At both ends of a carriage, a cap guides the 44 x 0.1 mm steel band that seals the beam above it: one roller lays the band on the beam and one draws it down into a 45 mm wide channel through the table. Taking the tool face and the table's end as datum, the beam's face is 16 mm up and the channel's roof 9.5 mm up, the table is 65 mm wide with M3 threads 29.25 mm either side at 5 mm up, a bay 52.8 mm wide, its inner corners rounded to 3.5 mm, reaches 13.5 mm into it, and 34 mm are free beyond it. The rollers are 7 mm in diameter and 44 mm long on 3 mm pins and carry about 3 N each, a 3 mm cover plate with a 30 mm tongue enters 2.75 mm at 2.5 mm up, and 600 caps are needed a year at speeds up to 3.9 m/s.

The forces are small, and the cap runs half a millimetre from the beam, where a plastic does no harm if it touches. Acetal machines cleanly and holds its size. At 600 a year it is milled from plate rather than moulded.

The cap is 15.5 mm high. A 9 mm plate takes the two M3 screws, and a sloping nose, 52 mm wide, brings the length to 29 mm. Two cheeks reach 11.2 mm back into the table's bay, so the lifting roller sits inside the table and the carriage stays short.

A 45 mm wide pocket holds both rollers. Their pin holes lie 8 mm inside the table's end and 21.5 mm outside it, about 12 mm up. The pressing roller thus runs 0.3 mm under the seated band and touches it only where the band comes off the beam. A slot 3.2 mm high holds the cover's tongue without screws.

CAD program (FreeCAD, mm):

```python
"""End cap. x = 0 lies against the table's end; the cheeks reach into its bay."""

import FreeCAD as App
import Part
from FreeCAD import Vector

CLEAR = {3: 3.4, 4: 4.5, 5: 5.5}
BODY_W = 65
BODY_H = 60
TABLE_Z = -76
CHANNEL_W = 45
CAP_PLATE, CAP_L, CAP_H, CAP_NOSE_Z, CAP_WEDGE_W, CAP_FLANGE = 9, 29, 15.5, 7.5, 52, 1.5
CAP_ROOF, CAP_POCKET_L, CAP_POCKET_R, CAP_CHEEK_L, CAP_RELIEF = 8.3, 26, 2, 11.2, 2.5
CAP_SCREW_Y = 29.25
CAP_SCREW_Z = 5
COVER_Z = 2.5
COVER_SLOT_H = 3.2
COVER_SLOT_DEEP = 3
COVER_SLOT_R = 10
COVER_TONGUE_W = 30
BAND_T = 0.1
ROLLER_D = 7
ROLLER_PLAY = 0.3
PIN_D = 3
LIFT_ROLLER = (-8, 12)  # x and z in the cap
PRESS_ROLLER = (21.5, -BODY_H - TABLE_Z - BAND_T - ROLLER_PLAY - ROLLER_D / 2)
FAR = Vector(0, 1, 0)
BACK = Vector(1, 0, 0)
UP = Vector(0, 0, 1)


def block(x, y, z):
    """A box between two values on each axis."""
    return Part.makeBox(x[1] - x[0], y[1] - y[0], z[1] - z[0], Vector(x[0], y[0], z[0]))


def about(width):
    return -width / 2, width / 2


plate = block((0, CAP_PLATE), about(BODY_W), (0, CAP_H))
flange = block((CAP_PLATE, CAP_L), about(BODY_W), (CAP_H - CAP_FLANGE, CAP_H))
outline = [(CAP_PLATE, 0), (CAP_L, CAP_NOSE_Z), (CAP_L, CAP_H), (-CAP_CHEEK_L, CAP_H), (-CAP_CHEEK_L, CAP_ROOF), (0, CAP_ROOF), (0, 0)]
points = [Vector(x, -CAP_WEDGE_W / 2, z) for x, z in outline]
wedge = Part.Face(Part.makePolygon(points + points[:1])).extrude(FAR * CAP_WEDGE_W)
cap = plate.multiFuse([flange, wedge]).removeSplitter()

pocket = block(about(2 * CAP_POCKET_L), about(CHANNEL_W), (CAP_ROOF, CAP_ROOF + CAP_H))
corners = [e for e in pocket.Edges if abs(e.tangentAt(e.FirstParameter).z) > 0.9]
cap = cap.cut(pocket.makeFillet(CAP_POCKET_R, corners))

for y in about(CAP_WEDGE_W + CAP_RELIEF):  # reliefs at the cheeks' roots
    center = Vector(0, y, CAP_ROOF)
    relief = Part.makeCylinder(CAP_RELIEF / 2, CAP_H, center)
    cap = cap.cut(relief.rotated(center, UP, 180))  # seam on the open side

slot_x = COVER_SLOT_DEEP - COVER_SLOT_R
left, right = slot_x - COVER_SLOT_R, slot_x + COVER_SLOT_R
low, high = about(COVER_TONGUE_W)
a = Vector(right, low, COVER_Z)
b = Vector(right, high, COVER_Z)
c = Vector(left, high, COVER_Z)
d = Vector(left, low, COVER_Z)
slot = Part.Wire([
    Part.LineSegment(a, b).toShape(),
    Part.Arc(b, Vector(slot_x, high + COVER_SLOT_R, COVER_Z), c).toShape(),
    Part.LineSegment(c, d).toShape(),
    Part.Arc(d, Vector(slot_x, low - COVER_SLOT_R, COVER_Z), a).toShape(),
])
cap = cap.cut(Part.Face(slot).extrude(UP * COVER_SLOT_H))

for side in (-1, 1):
    cap = cap.cut(Part.makeCylinder(CLEAR[3] / 2, CAP_PLATE, Vector(0, side * CAP_SCREW_Y, CAP_SCREW_Z), BACK))
for x, z in (LIFT_ROLLER, PRESS_ROLLER):
    cap = cap.cut(Part.makeCylinder(PIN_D / 2, CAP_WEDGE_W, Vector(x, -CAP_WEDGE_W / 2, z), FAR))

result = cap
Part.show(result)
```
